- Links two servos at a robot's shoulder: one swings it forward and back, the other lifts the arm sideways within it.
- Datum: the lifting axis is y, and z points toward the body.
- Body side: a horn face at z 21.5, 17 mm across, with four M1.6 threads on a 12.5 mm circle and a centre screw head 5.7 × 1.5 mm.
- Arm side: servo case 25 mm long along y and 24 wide, with 3.5 mm cut corners, reaching 12 mm one way from the axis and 24 the other. Its long end turns from 70° to 220° away from z.
- The case's driven horn lies at y 15, with the same four threads and centre screw. A free idler lies at y -15, with flats 12.2 mm apart at the axis, each leaning in 2° toward z, and one 2.5 mm screw.
- A three-wire lead passes near the joint.
- Either servo may stall at 0.61 N m.
- 12,000 a year.

The worst load is a stall of the arm-side servo. It turns the horn cheek about y with 0.61 N m. The free idler can't share that, so all of it twists the base between this cheek and the body-side horn. At 16 × 3 mm the base sees about 14 MPa, and ABS yields in shear at about 23; at 2 mm it would be 31 and give way. 14 MPa will do for stalls now and then, but not for ABS that is loaded so over and over.

A stall of the body-side servo twists the fork about z. The arm holds back at both pivots with 0.61 / 0.030 = 20 N each, about 20 mm from the base's middle. That puts 0.41 N m of torsion into the base, or about 10 MPa. So the base is 3 mm and the cheeks are 2 mm.

The base's inner face is then at z 18.5. With the servo's long end at 70°, a case corner reaches z 18.3, too close for moulded parts. But it passes 15 mm off the middle, where the base doesn't reach. Uncut, the base would end at 9.6 mm and clear the case by 2.1 mm; cut back to 8 mm each side, it clears by 2.6 mm.

The horn cheek has four recessed screw holes. The idler cheek has ribs that hold the flats while its screw is driven. Windows of 10.5 × 6.5 mm lighten the cheeks; the lead passes beside them. ABS is injection moulded, with a slide for each cheek.

The model, in build123d:

```python
"""Shoulder fork."""

import math
from functools import cache
from build123d import *

WALL = 2
DRAFT = 0.6
PLAY = 0.05
GROOVE_DEEP = 0.6
MARK, MARK_OFF = 1.8, 4  # the small arrowheads beside the screws
SHAFT_THREAD = 2.5
TRUSS_HEAD = (5.7, 1.5)  # of the screws on the pivots, JIS B 1111
HORN_D = 17
HORN_FLATS = 12.4
HORN_TOP = 15
HORN_WEDGE, KEY_GRIP = 2, 0.04  # each flat leans in toward the horn's nose, and its key is so much tighter
HORN_CIRCLE = 12.5
HORN_CLEAR, HORN_WELL, SHAFT_HEAD_ROOM = 1.85, 3.6, 6.5  # in a frame: for the horn screws, their heads, and the centre screw's head
CHEEK_OUT = HORN_TOP + WALL
SCREW_SEAT = HORN_TOP + 1.2  # floor of the recesses for the horn and pivot screws
CHEEK_R, CHEEK_ROOT = 9.3, 0.8
CHEEK_SEAT = (2, 4.9)  # the band of a cheek's inner face that has no draft, from the pivot
KEY_IN, IDLER_KEY_IN, KEY_WALL = 13, 13.4, 2.2  # ribs that take the flats of horn or idler
KEY_NECK = 5  # the ribs close in to this half width over the nose, which stops on them
FORK_BASE = 3  # thicker than the cheeks, since a stalled servo twists it
SHOULDER_REACH = 18.5
SHOULDER_BASE, SHOULDER_WINDOW = 8, (10.5, 6.5, 13)
AXES = {"X": Vector(1, 0, 0), "Y": Vector(0, 1, 0), "Z": Vector(0, 0, 1)}
PLANES = {"X": Plane.YZ, "Y": Plane.XZ, "Z": Plane.XY}
FAR = 100


def polar(radius, degrees):
    return radius * math.cos(math.radians(degrees)), radius * math.sin(math.radians(degrees))


def slope(degrees):
    return math.tan(math.radians(degrees))


def flipped(points):
    return [(-u, v) for u, v in points]


def whole(half):
    """A symmetric outline from its right half."""
    return [*half, *(p for p in flipped(half[::-1]) if p[0])]


def polygons(*outlines, inset=0):
    with BuildSketch(mode=Mode.PRIVATE) as sketch:
        for points in outlines:
            Polygon(*points, align=None)
        if inset:
            offset(amount=-inset, kind=Kind.INTERSECTION)
    return sketch.sketch


def circles(d, *spots):
    with BuildSketch(mode=Mode.PRIVATE) as sketch:
        with Locations(*(spots or [(0, 0)])):
            Circle(d / 2)
    return sketch.sketch


def rectangles(w, h, *spots, radius=0):
    with BuildSketch(mode=Mode.PRIVATE) as sketch:
        with Locations(*(spots or [(0, 0)])):
            RectangleRounded(w, h, radius) if radius else Rectangle(w, h)
    return sketch.sketch


def between(u0, u1, v0, v1):
    return [(u0, v0), (u1, v0), (u1, v1), (u0, v1)]


def marks(*spots):
    """Arrowheads that point at screws: (u, v) of the screw, and the direction in which the mark lies."""
    return polygons(*([Vector(u, v) + Vector(polar(r, way)) + Vector(polar(w, way + 90)) for r, w in ((MARK_OFF - MARK / 2, 0), (MARK_OFF + MARK / 2, MARK / 2), (MARK_OFF + MARK / 2, -MARK / 2))] for u, v, way in spots))


def pad(sketch, axis, start, end, taper=0, mode=Mode.ADD, at=Location()):
    """Extrudes a sketch along an axis from start to end; with a taper, its walls lean in toward the end."""
    way = at.x_axis.direction if axis == "X" else at.y_axis.direction if axis == "Y" else at.z_axis.direction
    way *= math.copysign(1, end - start)
    faces = (at * Pos(AXES[axis] * start) * PLANES[axis].location * sketch).faces()
    with BuildPart(mode=Mode.PRIVATE) as feature:
        extrude(faces, amount=abs(end - start), dir=way)
    neutral = Plane(faces[0].center(), z_dir=way)
    walls = lambda solid: [f for f in solid.faces() if abs(f.normal_at().dot(way)) < 0.5]
    add([solid.draft(walls(solid), neutral, taper) if taper else solid for solid in feature.solids()], mode=mode)


def cut(sketch, axis, start, end, taper=0, at=Location()):
    pad(sketch, axis, start, end, taper, Mode.SUBTRACT, at)


def trim(sketch, axis):
    """Keeps what lies within the sketch, seen along the axis."""
    pad(sketch, axis, -FAR, FAR, mode=Mode.INTERSECT)


def horn_holes(turn):
    return [polar(HORN_CIRCLE / 2, turn + 90 * k) for k in range(4)]


def horn_seat(axis, face, seat, outside, centre=(0, 0)):
    """Four recessed holes for a horn that lies on face, and a hole for the head of its centre screw."""
    spots = [(centre[0] + u, centre[1] + v) for u, v in horn_holes(0)]
    behind = face - math.copysign(0.5, outside - face)
    cut(circles(SHAFT_HEAD_ROOM, centre) + circles(HORN_CLEAR, *spots), axis, behind, outside)
    cut(circles(HORN_WELL, *spots), axis, seat, outside)


def pivot_seat(axis, way, *spots):
    """A recessed hole for the single screw at a pivot."""
    cut(circles(SHAFT_THREAD + 0.2, *spots), axis, way * (HORN_TOP - 0.5), way * (CHEEK_OUT + 1))
    cut(circles(TRUSS_HEAD[0] + 0.5, *spots), axis, way * SCREW_SEAT, way * (CHEEK_OUT + 1))


def wedge(grow=0):
    """Between the two flats of a horn, whose nose lies toward +y."""
    return polygons(whole([(HORN_FLATS / 2 + grow - v * slope(HORN_WEDGE), v) for v in (FAR / 2, -FAR / 2)]))


def narrowing(half, reach):
    """A room that is half wide at the pivot, and drafted toward the base."""
    return polygons(whole([(half - z * slope(DRAFT), z) for z in (reach, -2 * CHEEK_R)]))


def key_ribs(way, low=-2 * CHEEK_R):
    """Two ribs inside a cheek, for the horn (way 1) or the idler: it slides up between them until its nose stops, on the pivot."""
    channel = wedge(-KEY_GRIP) & (circles(HORN_D + PLAY) + polygons(between(-FAR, FAR, -FAR, 0)) + narrowing(KEY_NECK, FAR / 2))
    outside = FAR / 2 if way > 0 else HORN_FLATS / 2 + KEY_WALL - 0.4
    with BuildPart(mode=Mode.PRIVATE) as ribs:
        pad(polygons(whole([(outside + z * slope(DRAFT), z) for z in (FAR / 2 - 1, low)])) - channel, "Y", 0, way * CHEEK_OUT)
        cut(narrowing(KEY_IN if way > 0 else IDLER_KEY_IN, FAR / 2), "X", -FAR, FAR)
    return ribs.part


def fork_room(reach):
    """Between the cheeks: flat where horn and idler seat, drafted above and below."""
    low, high = CHEEK_SEAT
    half = [(HORN_TOP - (reach - high) * slope(DRAFT), reach), (HORN_TOP, high), (HORN_TOP, low), (HORN_TOP + (low + 2 * CHEEK_R) * slope(DRAFT), -2 * CHEEK_R)]
    with BuildSketch(mode=Mode.PRIVATE) as room:
        Polygon(*whole(half), align=None)
        fillet(room.vertices().group_by(Axis.Y)[-1], CHEEK_ROOT)
    return room.sketch


def fork_window(window):
    return rectangles(*window[:2], (0, window[2]), radius=1.2)


def fork(shoulders, reach, window, keyed=False, base=WALL):
    """Two cheeks, round about the pivot and as wide as shoulders at the top of the base. The horn lies toward +y; keyed: ribs take its flats, as they take the idler's."""
    top = reach + base
    touch = [math.degrees(math.atan2(top, x) + s * math.acos(CHEEK_R / math.hypot(x, top))) for x, s in zip(shoulders, (1, -1))]
    flanks = [(shoulders[0], top), polar(CHEEK_R, touch[0]), (0, 0), polar(CHEEK_R, touch[1]), (shoulders[1], top)]
    pad(polygons(flanks) + circles(2 * CHEEK_R), "Y", -CHEEK_OUT - 1, CHEEK_OUT + 1)
    trim(polygons(whole([(CHEEK_OUT + z * slope(DRAFT), z) for z in (top, -2 * CHEEK_R)])), "X")
    with BuildPart(mode=Mode.PRIVATE) as room:
        pad(fork_room(reach), "X", -FAR, FAR)
        add([key_ribs(way) for way in ((-1, 1) if keyed else (-1,))], mode=Mode.SUBTRACT)
    add(room.part, mode=Mode.SUBTRACT)
    cut(fork_window(window), "Y", -FAR, FAR)
    for way in (-1, 1):
        if keyed or way < 0:
            pivot_seat("Y", way)
            arrows = marks((0, 1.5, 90))
        else:
            horn_seat("Y", HORN_TOP, SCREW_SEAT, CHEEK_OUT + 1)
            arrows = marks(*((u, v, 90 * k + 90) for k, (u, v) in enumerate(horn_holes(0))))
        cut(arrows, "Y", way * (CHEEK_OUT - GROOVE_DEEP), way * (CHEEK_OUT + 1))


@cache
def make_shoulder_fork():
    """Its base is screwed to the shoulder pitch horn."""
    top = SHOULDER_REACH + FORK_BASE
    with BuildPart() as shoulder:
        fork((-CHEEK_R - 0.3, CHEEK_R + 0.3), SHOULDER_REACH, SHOULDER_WINDOW, base=FORK_BASE)
        cut(polygons(*(between(s * SHOULDER_BASE, s * FAR, -13.5, 13.5) for s in (-1, 1))), "Z", SHOULDER_REACH, top)
        cut(circles(SHAFT_HEAD_ROOM) + circles(HORN_CLEAR, *horn_holes(45)), "Z", SHOULDER_REACH, top)
    return shoulder.part


result = make_shoulder_fork()
```
